A patient wears a small electronic case at the back of a padded vest. Two of these loops, one each side of the spine, carry it, and it must lift off without tools. Distances run outward from the spine.

- The case has a clip on each side, from 26 to 46 mm. Its tongue is 1.6 mm thick and goes down behind the loop. The clip's mouth takes a band up to 12.3 mm wide and 2.5 mm thick. Near the tongue's lower end a barb catches under the band: the tongue is 2.4 mm thick there, and the way into the mouth is 1.7 mm.
- The vest's back is flat cloth. A harness strap, 2 mm thick, is sewn on it and covers 49 to 88 mm.
- Case with its leads: under 1 kg.
- Worn against clothing, washed with the vest.
- 120 a year.

What is wanted is a short soft bridge with a gap behind it. I use polyester webbing 2 mm thick and 12 mm wide, to fit the clip's mouth. It is cut to about 81 mm and heat-set to shape, so that the gap stays open for the tongue.

The strap starts 3 mm from the spine and lies on the vest for 12 mm, where it is sewn. Then it steps out by 2 mm, the thickness of the harness strap, and runs straight to 84 mm. Its last 35 mm lie on the harness strap and are sewn to it, so most of the case's weight goes into webbing and not into padded cloth.

Between 21 and 49 mm it stands free, 2 mm off the vest. The 20 mm clip fits there with its 1.6 mm tongue. The 2.4 mm barb needs 0.4 mm more than the gap on its way in and out, which the soft band and the padding give. The band is also 0.3 mm thicker than the 1.7 mm way into the mouth: there the webbing is squeezed and the thin tongue springs back. Each strap carries about 5 N.

The model, in build123d:

```python
"""Case strap.

x runs outward from the spine. The vest's back lies at y = -100, and -y points away from the patient.
z runs across the strap's width, from its middle.
"""

import math
from build123d import *

def sin(a): return math.sin(math.radians(a))


def cos(a): return math.cos(math.radians(a))


def tan(a): return math.tan(math.radians(a))


MAST_RAKE = 4
PIVOT_H = 1900
MAST = Pos(0, -38, 33) * Rot(-MAST_RAKE, 0, 0)
BOOM_ANGLE = 24.5
BOOM_L = 1210
PIVOT = (MAST * Pos(0, 0, PIVOT_H)).position
BOOM = Pos(PIVOT) * Rot(-BOOM_ANGLE, 0, 0)
TIP = (BOOM * Pos(0, -BOOM_L, 0)).position
BAR_Z = -200
EYE_X = 250
EYE_T = 8
EYE_DROP = 54
EYE_HOLE = 36
HOOK_WIRE = 6
HOOK_R = 11
HOOK_L = 78
STRAP_LEAN = 14
VEST_Y, VEST_W, VEST_D, VEST_R, VEST_T = -1055, 330, 200, 70, 5
WING_PLAY = 0.2
BACK_WRAP = 60
WEB_W = 38
WEB_T = 2
STRAP_END = 1500
STRAP_LAP = 144
CHEST_END = 128
BUCKLE_GAP = 29
BUCKLE_T, WEAVE_R, STOP_LAP = 5, 3.2, 14             # every end that is set by hand is folded back and sewn, so that it can't pull through its slide or lock
SLIDE_BAR = 4.2
SLIDE_WRAP = 65
SLIDE_OFF = 22
BELT_TAIL, GROIN_TAIL = 70, (50, 25)                 # past the slides behind; the groin strap's spare 200 follows it round so many degrees, and on
WAIST_R, SIDE_LOCK, SIDE_TAILS = 51, 27, ((90, 135), (80, 145))   # the belts' corners; the side buckles' ladder locks; their spare 240, right and left: angle round the corner, and on
SIDE_LAP, SIDE_KNEE = 25, 10                         # a side strap is sewn to the back panel over so many degrees; its bend toward the buckle
GROIN_UP = 312
GROIN_L = 335
GROIN_R = 70
LEG_BUCKLE = -74                                     # in front, along the groin strap
LOCK_BAR, LOCK_AT, LOCK_PITCH, LOCK_WRAP = 6, 34, 13, 60   # ladder lock: its bars, its top bar under the hook, its middle bar under that, the tail's wrap past half a turn
TAIL_L, TAIL_FLOPS, LOOSE_END = 105, ((70, 50), (40, 12)), (40, 36, 250, 35)   # the tails stand out before they hang, left and right: angle, length; the loose end: lap, angle, length, slant
CASE_STRAP = (3, 84, 12)
LEG_LEAN = 4.5
LEG_KINK = (55, 40)
STRIP_W = 24
LEG_T = 2
STRIP_GAP = 15
THIGH_END = 352
CUFF_T, CUFF_FLAT, CUFF_LAP, CUFF_SPARE = 2.5, 32, 40, (50, 45)   # loop-faced elastic: its outer end laps so many degrees; the thigh's spare end: angle, length
HOOK_TAPE = (20, 88, 1)
CUFFS = {"Thigh": (66, 92, 222), "Knee": (56, 94, 405), "Calf": (45, 100, 135), "Ankle": (30, 98, 335)}  # inner radius, width, from the joint above


def track(start, heading, moves):
    """Stations (x, y, heading) of a line of straights (length) and bends (angle, radius); a positive angle turns left."""
    stations = [(*start, heading)]
    for move in moves:
        x, y, a = stations[-1]
        if isinstance(move, tuple):
            b, r = a + move[0], math.copysign(move[1], move[0])
            stations.append((x + r * (sin(b) - sin(a)), y - r * (cos(b) - cos(a)), b))
        else:
            stations.append((x + move * cos(a), y + move * sin(a), a))
    return stations


def folded(plane, start, heading, moves, t, width):
    """A strip of thickness t whose middle follows the track in the plane, width/2 to each side of it."""
    stations = track(start, heading, moves)
    with BuildSketch(plane) as section:
        with BuildLine():
            edges = [[(x - k * sin(a), y + k * cos(a)) for x, y, a in stations] for k in (t / 2, -t / 2)]
            for edge in edges:
                for a, b, move, station in zip(edge, edge[1:], moves, stations):
                    TangentArc(a, b, tangent=(cos(station[2]), sin(station[2]))) if isinstance(move, tuple) else Line(a, b)
            Line(edges[0][0], edges[1][0])
            Line(edges[0][-1], edges[1][-1])
        make_face()
    extrude(section.sketch, width / 2, both=True)


ACROSS = VEST_W - 2 * VEST_R
BACK_R = VEST_R + WING_PLAY + VEST_T / 2
CORNER_Y = BACK_R + VEST_T / 2 - VEST_D / 2          # the centre of both panels' rear corners
HOOK_Z = TIP.Z + BAR_Z - EYE_DROP - EYE_HOLE / 2 - math.sqrt((HOOK_R - HOOK_WIRE / 2) ** 2 - (EYE_T / 2) ** 2)


def hook_place(s): return Pos(s * EYE_X, TIP.Y, HOOK_Z) * Rot(0, s * STRAP_LEAN, 0)


def strap_place(s): return hook_place(s) * Pos(0, 0, -HOOK_L) * Rot(0, 0, 90 + 90 * s)   # y points to its ladder lock: forward on the left, rearward on the right


STRAP_DROP = (strap_place(1).position.Z - STRAP_END) / cos(STRAP_LEAN) - STRAP_LAP   # from the hook's bar to where a run meets the vest
STRAP_TURN, STRAP_EASE, LOCK_TURN = (HOOK_WIRE + WEB_T) / 2, 30, (LOCK_BAR + WEB_T) / 2   # radii
SEWN = 0.05                                                                          # between two layers of one webbing that are stitched together


def strap_run(side):
    """Reach, angle from upright and length of the run from the hook to the vest's front (1) or back (-1)."""
    reach = side * (VEST_Y - TIP.Y) + VEST_D / 2 + 1.5 * WEB_T
    dy, r = reach - STRAP_EASE, STRAP_EASE - STRAP_TURN
    length = math.sqrt(dy ** 2 + STRAP_DROP ** 2 - r ** 2)
    return reach, math.degrees(math.atan2(dy, STRAP_DROP) + math.atan2(r, length)), length


def jog(rise, angle, r=WEAVE_R):
    """Two bends that step webbing sideways by rise; a positive angle steps to the left."""
    return [(angle, r), (rise - 2 * r * (1 - cos(angle))) / abs(sin(angle)), (-angle, r)]


PINCH = [(-180 - LOCK_WRAP, LOCK_TURN), (2 * LOCK_TURN * cos(LOCK_WRAP) - WEB_T - SEWN) / sin(LOCK_WRAP), (LOCK_WRAP, LOCK_TURN)]   # the lower bar presses the tail on the loaded run
LOCK_BARS = [(-LOCK_PITCH, 0), (0, 0), (-track((0, 0), 0, PINCH)[-1][0], WEB_T + SEWN)]   # down the run, and outward


def over_hook(side):
    """From the vest up over the hook, where it slides, to an eye sewn round the top bar of the ladder lock on this side."""
    (reach, angle, length), down = strap_run(-side), strap_run(side)[1]
    return (Plane.YZ, (-reach, -STRAP_DROP - STRAP_LAP), 90,
            [STRAP_LAP, (-angle, STRAP_EASE), length, (angle + down - 180, STRAP_TURN), LOCK_AT, (180, LOCK_TURN), 2.5, *jog(LOCK_BAR - SEWN, 60), 22], WEB_T, WEB_W)


def through_lock(side, flop):
    """From the vest up round the middle bar of the ladder lock; a pull on its tail shortens the suspension."""
    reach, angle, length = strap_run(side)
    tail = [3, (flop[0], 12), flop[1], (-flop[0] - 5, 25), TAIL_L]
    return Plane.YZ, (reach, -STRAP_DROP - STRAP_LAP), 90, [STRAP_LAP, (angle, STRAP_EASE), length - LOCK_AT - LOCK_PITCH, *PINCH, *tail], WEB_T, WEB_W


def strap(plane, at, heading, first, moves):
    """Webbing that passes a point on this heading; first is the end that lies before the point, listed from there outward."""
    x, y, a = track((0, 0), 0, first)[-1]
    return plane, (at[0] - x * cos(heading) - y * sin(heading), at[1] - x * sin(heading) + y * cos(heading)), heading - a, first[::-1] + moves, WEB_T, WEB_W


def cuff(name):
    """Round the limb from its inner end, then up over the hook tape and on."""
    (r, width, _), rise = CUFFS[name], CUFF_T + HOOK_TAPE[2]
    step, half = [CUFF_T, *jog(rise, 40, 4)], (-180, r + CUFF_T / 2)
    end = [(CUFF_SPARE[0], 8), CUFF_SPARE[1]] if name == "Thigh" else []
    return (Plane.XY, (r + CUFF_T / 2, HOOK_TAPE[0] - CUFF_FLAT / 2), -90,
            [HOOK_TAPE[0], half, CUFF_FLAT, half, *step, CUFF_FLAT - track((0, 0), 0, step)[-1][0], (-CUFF_LAP, half[1] + rise), 3, *end], CUFF_T, width)


def weave(side, outer, middle):
    """One ply through a three-bar slide, by its radii at the outer bars and at the middle one."""
    rise = (outer + middle) / tan(SLIDE_WRAP)
    return [(side * SLIDE_WRAP, outer), rise, (-2 * side * SLIDE_WRAP, middle), rise, (side * SLIDE_WRAP, outer)]


PLY = WEB_T + SEWN
ON_BAR = (SLIDE_BAR + WEB_T) / 2
SLIDE_PITCH, SLIDE_RISE = (2 * ON_BAR + PLY) / sin(SLIDE_WRAP), ON_BAR + PLY   # of its bars; their height over the loaded ply
FOLD = [(-180, (BUCKLE_T + WEB_T) / 2), 8, *jog(BUCKLE_T - SEWN, -45)]
FOLD_L = -track((0, 0), 0, FOLD)[-1][0]
SEWN_END, SEWN_STOP = [*FOLD, 28], [(180, WEAVE_R), 2.5, *jog(2 * WEAVE_R - PLY, 45), STOP_LAP]
THREADED = [*weave(-1, SLIDE_RISE, ON_BAR), SLIDE_OFF, *FOLD, SLIDE_OFF - FOLD_L, *weave(1, ON_BAR, SLIDE_RISE)]
SLIDE_X = BUCKLE_GAP + SLIDE_OFF + SLIDE_PITCH
PAST_SLIDE = SLIDE_X + SLIDE_PITCH
FREE_END = [*THREADED, BELT_TAIL, *SEWN_STOP]
GROIN_Y, WAIST_Y, CHEST_Y = [VEST_D / 2 + (layer - 0.5) * WEB_T for layer in (1, 2, 3)]   # the middles of three layers on the vest
GROIN_RUN = GROIN_L - GROIN_R + LEG_BUCKLE - PAST_SLIDE
WAIST_X, SIDE_RUN, LOCK_RUN = VEST_W / 2 + 1.5 * WEB_T, WAIST_Y - WAIST_R - BUCKLE_GAP, WAIST_Y - WAIST_R - SIDE_LOCK
SIDE_END = [*FOLD, SIDE_RUN - FOLD_L, (-25, WAIST_R + PLY)]                          # sewn down round the corner
LOCKED_ENDS = [[*PINCH, LOCK_RUN - LOCK_BARS[2][0], (-angle, WAIST_R + PLY), length, *SEWN_STOP] for angle, length in SIDE_TAILS]
SIDE_R = BACK_R + (VEST_T + WEB_T) / 2
SIDE_AT_EDGE = (ACROSS / 2 + SIDE_R * sin(BACK_WRAP), CORNER_Y - SIDE_R * cos(BACK_WRAP))   # where a side strap leaves the back panel
SIDE_SLANT = (WAIST_X - SIDE_AT_EDGE[0] - SIDE_KNEE * (1 - sin(BACK_WRAP))) / cos(BACK_WRAP)
SIDE_REACH = -BUCKLE_GAP - SIDE_AT_EDGE[1] - SIDE_SLANT * sin(BACK_WRAP) - SIDE_KNEE * cos(BACK_WRAP)
CASE_STEP = [12, *jog(WEB_T, -25)]
STRIPS = {  # plane, start, heading, moves, thickness, width
    "suspension_strap": over_hook(1), "right_strap": over_hook(-1),
    "strap_tail": through_lock(1, TAIL_FLOPS[0]), "right_tail": through_lock(-1, TAIL_FLOPS[1]),
    "groin_strap": (Plane.YZ, (-GROIN_Y, GROIN_UP), -90, [GROIN_UP + GROIN_L - GROIN_R, (90, GROIN_R), 2 * (GROIN_Y - GROIN_R), (90, GROIN_R),
                                                         GROIN_RUN, *THREADED, GROIN_RUN, (-GROIN_TAIL[0], GROIN_R + PLY), GROIN_TAIL[1], *SEWN_STOP], WEB_T, WEB_W),
    "vest_band": strap(Plane.YZ, (GROIN_Y, LEG_BUCKLE + BUCKLE_GAP), 90, SEWN_END, [GROIN_UP - LEG_BUCKLE - BUCKLE_GAP]),
    "waist_belt": strap(Plane.XY, (WAIST_X, SIDE_LOCK), 90, LOCKED_ENDS[0], [LOCK_RUN, (90, WAIST_R), 2 * (WAIST_X - WAIST_R), (90, WAIST_R), LOCK_RUN, *LOCKED_ENDS[1]]),
    **{name: strap(Plane.XY, (x, -WAIST_Y), 0, end, [WAIST_X - WAIST_R - x, (90, WAIST_R), SIDE_RUN, *SIDE_END])
       for name, x, end in (("left_belt", PAST_SLIDE, FREE_END), ("right_belt", BUCKLE_GAP, SEWN_END))},
    **{name: strap(Plane.XY, (x, -CHEST_Y), 0, end, [CHEST_END - x]) for name, x, end in (("chest_strap", PAST_SLIDE, FREE_END), ("buckle_strap", BUCKLE_GAP, SEWN_END))},
    "side_strap": strap(Plane.XY, SIDE_AT_EDGE, BACK_WRAP, [(SIDE_LAP, SIDE_R)],
                        [SIDE_SLANT, (90 - BACK_WRAP, SIDE_KNEE), SIDE_REACH, *FOLD, SIDE_REACH - FOLD_L, (BACK_WRAP - 90, SIDE_KNEE + PLY), SIDE_SLANT, (-SIDE_LAP, SIDE_R + PLY)]),
    "case_strap": (Plane.XY, (CASE_STRAP[0], -GROIN_Y), 0, [*CASE_STEP, CASE_STRAP[1] - CASE_STRAP[0] - track((0, 0), 0, CASE_STEP)[-1][0]], WEB_T, CASE_STRAP[2]),
    "loose_end": (Plane.XZ, (WEB_T / 2, 0), -90, [LOOSE_END[0], (LOOSE_END[1], 40), LOOSE_END[2]], WEB_T, WEB_W),
    **{name.lower() + "_cuff": cuff(name) for name in CUFFS}}
KINK_RUN = LEG_KINK[1] * tan(LEG_LEAN / 2)
STRIPS["thigh_strip"] = (Plane.XZ, (STRIP_GAP, LEG_T / 2), 0, [LEG_KINK[0] - KINK_RUN - STRIP_GAP, (-LEG_LEAN, LEG_KINK[1]), THIGH_END - LEG_KINK[0] - KINK_RUN], LEG_T, STRIP_W)

with BuildPart() as p:
    folded(*STRIPS["case_strap"])

result = p.part
```
